A delivery robot's head needs a skeleton that joins it to the spine. Heights are from the floor, y is forward from the drive axle, x from the middle.

- Spine: a steel tie, face at y = 205, top edge at 1032, M4 threads at x ±45, heights 995 and 1019.
- Rear shell: 4.2 mm screws driven rearward into bosses at x ±72, height 1152, y = 126.5, and at x ±48, height 1093.5, y = 205.
- Front shell and a circuit board lie on a plane facing forward and 43° up, through y = 150, height 1166. They need M4 threads at x ±130, 13.5 up the slope from that point and 54.5 down it, and M3 at x ±45, 17 up and 49 down.
- A camera is screwed to a vertical face at y = 105.5, height 1233, by two M3 screws 18 apart.
- Cables already stand up from the spine, and pass forward at height 1052, in an open rubber grommet made for a 32 mm hole in 5 mm plate. The head is lowered over them.
- People push the head with 50 N at height 1200.
- 1,500 a year.

One folded plate can reach all these faces, and saves setting several brackets to each other. I laser and bend it from 5 mm 5052 aluminium, thick enough to take the M3 and M4 threads directly.

A neck 124 mm wide stands against the tie and bends back into the sloping plate, 276 x 122 mm. Two ears, 20 mm wide, fold down out of cut-outs in that plate to meet the rear shell's upper bosses. A 34 mm tab at the top stands upright for the camera. The rear shell's two lower holes, at height 1093.5, end only 1.8 mm below the neck's bend. Lasered beforehand they would be drawn oval, so these two must be drilled to 5.5 mm after bending.

The cables need a 32 mm hole, but a closed hole would mean threading them. A 20 mm slot opens it downward, so the bracket drops over the standing loom. That costs strength at the upper pair of tie screws, where 95 mm of width remains between slot and holes. The push gives 50 N x 181 mm = 9.1 N·m on 396 mm³, about 23 MPa, which is low for this alloy.

The model, in CadQuery:

```python
"""Head bracket."""

import math
import cadquery as cq

clear = {3: 3.4, 4: 4.5, 5: 5.5, 6: 6.6, 8: 9}  # clearance holes, ISO 273 medium
cover_hole = 5.5  # for screws of 4 and 4.2 between a moulding and the bent or welded frame
tube = 30
frame_y = 186
frame_front = frame_y + tube / 2
tie_size, tie_levels = (342, 50, 4), (388, 690, 1007)
tie_front = frame_front + tie_size[2]
neck_holes = [(x, z) for x in (-45, 45) for z in (-12, 12)]
head_at, head_tilt = (0, 153, 1169), 43
head_plane = cq.Plane(
    cq.Vector(*head_at),
    cq.Vector(-1, 0, 0),
    cq.Vector(0, math.cos(math.radians(head_tilt)), math.sin(math.radians(head_tilt))),
)
face_rows = [  # the front shell's sections, with v up the slope and w square out of it: the top's v and w, the bottom's v and w, half width, corner radius
    (129, -5, -129, -5, 152, 76), (116, 11, -128, 11, 151.5, 75), (101, 27, -126, 27, 150, 73), (88, 39, -123, 39, 147, 69), (77, 46, -118, 46, 142, 63)]
face_v = (face_rows[-1][0] + face_rows[-1][2]) / 2
face_screws = [(x, face_v + v) for x in (-130, 130) for v in (-34, 34)]
yoke_t, yoke_w, yoke_half, neck_half = 5, -4, 138, 62  # the head's bracket
sky_tab_y, sky_tab_top, sky_pitch, sky_screw_z = 108, 1243, 18, 1233
sky_holes = [(x, sky_tab_y - yoke_t / 2, sky_screw_z) for x in (-sky_pitch / 2, sky_pitch / 2)]
ear_x, ear_y, ear_z, ear_w = 72, 129, 1152, 20
hood_screws = [(x, ear_y - yoke_t / 2, ear_z) for x in (-ear_x, ear_x)] + [(x, tie_front, 1093.5) for x in (-48, 48)]
loom_hole, loom_z, loom_slot = 32, 1052, 20  # open below, so that the bracket is lowered over the loom
android_v = -16
android_holes = [(x, android_v + v) for x in (-45, 45) for v in (-33, 33)]


def peg(at, d, length):
    """A round pin that starts at a point and grows forward, along +y."""
    return cq.Workplane("XZ", origin=at).circle(d / 2).extrude(-length)


def rounded(points, width, height, r):
    """A sketch of rectangles with rounded corners, centred on points."""
    return cq.Sketch().push(points).rect(width, height).reset().vertices().fillet(r).reset()


def folded(x, middle, t, width):
    """Sheet bent once along a middle line in y and z, with an inside radius of one thickness, to both sides of x."""
    start, bend, end = [cq.Vector(*p) for p in middle]
    a, b = (bend - start).normalized(), (end - bend).normalized()
    left_a, left_b = cq.Vector(-a.y, a.x), cq.Vector(-b.y, b.x)
    mitre = (left_a + left_b) * (1 / (1 + left_a.dot(left_b)))
    sides = [(start, left_a), (bend, mitre), (end, left_b)]
    outline = [q - m * (t / 2) for q, m in sides] + [q + m * (t / 2) for q, m in reversed(sides)]
    inward = mitre * math.copysign(t / 2, a.cross(b).z)
    inside, outside = bend + inward, bend - inward
    return (
        cq.Workplane("YZ", origin=(x, 0, 0))
        .polyline([(p.x, p.y) for p in outline])
        .close()
        .extrude(width / 2, both=True)
        .edges(cq.selectors.NearestToPointSelector((x, inside.x, inside.y)))
        .fillet(t)
        .edges(cq.selectors.NearestToPointSelector((x, outside.x, outside.y)))
        .fillet(2 * t)
    )


def yoke_at(y):
    """The point of the bracket's sloping middle line at y."""
    origin = head_plane.toWorldCoords((0, 0, yoke_w - yoke_t / 2))
    return y, origin.z + (origin.y - y) / math.tan(math.radians(head_tilt))


def make_head_bracket():
    neck_y = tie_front + yoke_t / 2
    slope = cq.Plane(head_plane.toWorldCoords((0, 0, yoke_w)), head_plane.xDir, head_plane.zDir)
    ear_v = slope.toLocalCoords(cq.Vector(0, *yoke_at(ear_y))).y

    plate = cq.Workplane(slope).placeSketch(rounded([(0, -11)], 2 * yoke_half, 122, 12)).extrude(-yoke_t)
    windows = (  # the two ears are folded out of these
        cq.Workplane(slope)
        .placeSketch(rounded([(x, ear_v - 27) for x in (-ear_x, ear_x)], ear_w + 2 * yoke_t + 2, 68, 2))
        .extrude(-yoke_t)
    )
    body = (
        plate.cut(windows)
        .union(folded(0, [(neck_y, tie_levels[-1] - 22), yoke_at(neck_y), yoke_at(neck_y - 30)], yoke_t, 2 * neck_half))
        .union(folded(0, [yoke_at(sky_tab_y + 20), yoke_at(sky_tab_y), (sky_tab_y, sky_tab_top)], yoke_t, 34))
    )
    for x in (-ear_x, ear_x):
        body = body.union(folded(x, [yoke_at(ear_y - 8), yoke_at(ear_y), (ear_y, ear_z - 8)], yoke_t, ear_w))

    body = body.cut(peg((0, tie_front, loom_z), loom_hole, yoke_t))
    body = body.cut(cq.Workplane("XZ", origin=(0, tie_front, loom_z - 40)).rect(loom_slot, 80).extrude(-yoke_t))
    for at in hood_screws:
        body = body.cut(peg(at, cover_hole, yoke_t))
    for x, z in neck_holes:
        body = body.cut(peg((x, tie_front, tie_levels[-1] + z), clear[4], yoke_t))
    for at in sky_holes:
        body = body.cut(peg(at, clear[3], yoke_t))
    body = body.cut(cq.Workplane(slope).pushPoints(face_screws).circle(4 / 2).extrude(-yoke_t))
    body = body.cut(cq.Workplane(slope).pushPoints(android_holes).circle(3 / 2).extrude(-yoke_t))
    return body


result = make_head_bracket()
```
